The circuit board of an optical sensor needs a lid against light, dust and fingers. It closes onto a flat plate of 88.5 x 74 mm with 6.5 mm bevelled corners, and should match that outline.

Datum: the centre of the plate's upper face. The board is 30 mm wide and runs from x -42.25 to x 15.75. It lies between 0.5 and 2.1 mm above the plate, and its screw heads reach 3.5 mm. M2 x 5 countersunk screws come up through the 2 mm plate at x ±32, y ±31.

The whole head hangs over a wafer on a slim arm, so keep the part light. Nothing may come loose over the wafer, and no screw should show from above. Clean room; 200 needed per year.

I hollow the lid from a solid 6061 plate, so it has no seams for light or dust. At 200 a year a mould is not worth making.

It is 7 mm high. A pocket 5 mm deep clears the screw heads by 1.5 mm and leaves a 2 mm roof. The pocket is 85.5 mm long, because the board reaches almost to one end; the end walls are 1.5 mm thick and the board has 0.5 mm there. Across, the pocket is 50 mm at both ends, which leaves a solid block 12 mm wide round each screw. Blocks that ran on as strips along both sides would bring the lid to 64 g, and they are needed only round the screws. So the pocket widens to 70 mm between x -28 and 28. That takes off about 15 g, and leaves side walls of 2 mm and 3 mm of metal beside the threads. The lid weighs 49 g.

These blocks take the four M2 threads from below. The threads are 3.8 mm deep for 3 mm of screw, and the core holes stop 2 mm under the top, so nothing shows. But the screws' heads face down toward the wafer, and friction alone does not surely keep them from working loose. Each goes in with a drop of low-strength, low-outgassing threadlocker, which holds so small a screw and still lets it out without spoiling its socket. The upper edges have a 1.2 mm chamfer, and the cap is nickel plated.

The part in CadQuery (millimetres):

```python
"""Sensor cap."""

import cadquery as cq

PITCH = {1.6: 0.35, 2: 0.4, 2.5: 0.45, 3: 0.5, 4: 0.7, 5: 0.8, 6: 1, 8: 1.25}
CAP_THREAD = 3.8
CAP_BACK = -124
CAP_FRONT = -35.5
CAP_W = 74
CAP_T = 7
CAP_CORNER = 6.5
CAP_EDGE = 1.2
CAP_L = CAP_FRONT - CAP_BACK
CAP_POCKET = (CAP_L - 3, 50, 5, 5)  # length, width, depth, corner radius
CAP_BAY = (56, 70)  # length, width: the pocket widens between the screws
CAP_SCREWS = [(x, y) for x in (-32, 32) for y in (-31, 31)]


def bore(points, d, depth):
    return cq.Workplane("XY").pushPoints(points).circle(d / 2).extrude(depth)


def tapped(points, size, depth):
    """A blind thread, with its core hole three pitches deeper."""
    core = bore(points, size - PITCH[size], depth + 3 * PITCH[size])
    return bore(points, size, depth).union(core)


def rounded_block(length, width):
    return (
        cq.Workplane("XY")
        .rect(length, width)
        .extrude(CAP_POCKET[2])
        .edges("|Z")
        .fillet(CAP_POCKET[3])
    )


cap = (
    cq.Workplane("XY")
    .rect(CAP_L, CAP_W)
    .extrude(CAP_T)
    .edges("|Z")
    .chamfer(CAP_CORNER)
    .faces(">Z")
    .edges()
    .chamfer(CAP_EDGE)
)
cap = cap.cut(rounded_block(*CAP_POCKET[:2]).union(rounded_block(*CAP_BAY)))
cap = cap.cut(tapped(CAP_SCREWS, 2, CAP_THREAD))  # the screws go in with low-strength, low-outgassing threadlocker

result = cap
```
